A rubber gasket separates a transformer's steel cover from its tank. I want a sure electrical bond between the two at both front corners, besides the cover bolts themselves.

Each bond uses one M10 cover bolt, with 20 mm washers under head and nut. Measure out from that bolt's axis toward the tank's end, and down from the cover's top:
- The cover's top is flat round the bolt. Its edge is 25 mm out.
- Its skirt hangs between 19 and 25 mm out, down to 26 mm.
- The tank's rim ends 14.5 mm out. Its underside, where the nut sits, is 20 mm down.

The bond must touch the cover's top and the rim's underside, which are both painted, and be fitted after the cover is on, before that bolt goes in. The left corner is the right one's mirror image, but I want a single part number. It lives outdoors, from -25 to +40 °C. 1,200 a year.

The bond has to get from the top of the cover, round a skirt that hangs lower than the rim, and up again to the rim's underside. A soft copper strip, 20 × 0.5 mm, can be bent to that path and sprung into place. It is laser-cut, folded, tumbled, and tinned against the weather.

Both ends have an 11 mm hole on the bolt's axis, so one bolt clamps both. They run 12 mm past that axis, and the 20 mm washers bear fully on them. On paint, though, the strip would make no sure bond. So the designers of the cover and the tank are asked to have both faces masked before painting, in a 24 mm circle about the bolt's hole at each front corner. That bares the steel under the whole washer, with 2 mm to spare all round; bare steel that still shows beside the strip is touched up once the bolt is tight.

From the bolt the strip runs 36 mm out, down to 28 mm, back under the skirt and up between skirt and rim. The lower end must dip 6 mm to pass the skirt's edge. The wide loop, nearly 11 mm clear of the skirt, gives it the free length to do so. In place, the strip clears the skirt's edge by 1.75 mm and the rim's by 1.25 mm.

The strap is symmetrical about its middle line, so the same piece turned round fits the other corner.

The model, in CadQuery:

```python
"""Cover earth strap. About a corner bolt: it loops round the skirt, toward +x, and bonds the cover to the tank's rim."""

import cadquery as cq

RIM_T = 8
RIM_Z = 820
RIM_TOP = RIM_Z + RIM_T
STOP_T = 6
COVER_T = 6
COVER_Z = RIM_TOP + STOP_T + COVER_T
COVER_STRAP_REACH, COVER_STRAP_DROP = 36, 28
COVER_STRAP_RISER = 16
M10_HOLE = 11
STRAP_W = 20
STRAP_T = 0.5
STRAP_BEND = 1
STRAP_OVER = 12  # the washers clamp both ends on bare steel, masked from paint in a 24 mm circle

top, rim, low = STRAP_T / 2, RIM_Z - COVER_Z - STRAP_T / 2, -COVER_STRAP_DROP
half = STRAP_T / 2
wide_bend = STRAP_BEND + STRAP_T

# The bends on either flank of the strip: (x, z, radius)
outer = [
    (COVER_STRAP_REACH + half, top + half, wide_bend),
    (COVER_STRAP_REACH + half, low - half, wide_bend),
    (COVER_STRAP_RISER - half, low - half, wide_bend),
    (COVER_STRAP_RISER - half, rim - half, STRAP_BEND),
]
inner = [
    (COVER_STRAP_REACH - half, top - half, STRAP_BEND),
    (COVER_STRAP_REACH - half, low + half, STRAP_BEND),
    (COVER_STRAP_RISER + half, low + half, STRAP_BEND),
    (COVER_STRAP_RISER + half, rim + half, wide_bend),
]

strap = (
    cq.Workplane("XZ")
    .polyline(
        [(-STRAP_OVER, top + half)]
        + [(x, z) for x, z, _ in outer]
        + [(-STRAP_OVER, rim - half), (-STRAP_OVER, rim + half)]
        + [(x, z) for x, z, _ in reversed(inner)]
        + [(-STRAP_OVER, top - half)]
    )
    .close()
    .extrude(STRAP_W / 2, both=True)
)
for x, z, radius in outer + inner:
    strap = strap.edges(cq.selectors.NearestToPointSelector((x, 0, z))).fillet(radius)

bore = cq.Workplane("XY", origin=(0, 0, low)).circle(M10_HOLE / 2).extrude(STRAP_T - low)

result = strap.cut(bore)
```
